Four fixings on the inside of an enclosure's back wall carry the plate with all the switchgear. Please design the fixing; 80,000 are needed a year.

- **Wall:** 1.2 mm mild steel, IP66, so it may not be pierced.
- **Plate:** 2 mm steel with 10.5 mm holes, its back face 10 mm from the wall. Its corner is rounded to 8.5 mm about the fixing's axis.
- **On top of the plate:** a toothed washer, 1.4 mm, and an M8 nut, 6.8 mm high. They also earth the plate through the fixing.
- **Load:** 1500 N of gear (153 kg) and a 9 kg plate on four fixings, so 400 N downwards on each, plus about 70 N of pull on the upper two.

The fixing stays bare when the box is powder coated.

A wall that may not be pierced calls for a welded stud. It stays unpainted, so I take stainless steel 304. Cold heading with a rolled thread suits a round piece with one collar.

The weld foot is 9 mm across, just under eight wall thicknesses (9.6 mm). Its end is a 7° cone with a 3 mm tip, which strikes the arc. With 400 N at the plate's middle, 11 mm from the wall, the foot sees 4.4 N·m, or 61 MPa in a 9 mm section. The thin wall round it is the weaker part, and needs a load test.

A 16 mm collar ends 10 mm from the wall and seats the plate. It covers the 10.5 mm hole by 2.75 mm all round, and stays inside the plate's rounded corner. The M8 thread runs to 25 mm. Plate, washer and nut take 10.2 mm of the 15 mm above the collar, so 4.8 mm is left over.

The model, in OpenSCAD:

```openscad
// Back stud.

$fn = 96;

stand_off = 10;
// stud M8: thread, length, weld foot and collar (across, height)
back_stud = [8, 25, [9, 5], [16, stand_off]];
// the cone on a stud's foot strikes the short-cycle arc, after ISO 13918 PS
tip_d = 3;
tip_angle = 7;

function stud_profile(thread, length, foot, collar) =
    let (
        r = thread / 2,
        f = foot[0], neck = foot[1],
        c = collar[0], seat = collar[1]
    )
    [
        [0, 0], [tip_d / 2, 0], [f / 2, (f - tip_d) / 2 * tan(tip_angle)],
        [f / 2, neck], [c / 2, neck], [c / 2, seat], [r, seat],
        [r, length - 0.8], [r - 0.8, length], [0, length]
    ];

profile = stud_profile(back_stud[0], back_stud[1], back_stud[2], back_stud[3]);

rotate_extrude()
    polygon(profile);
```
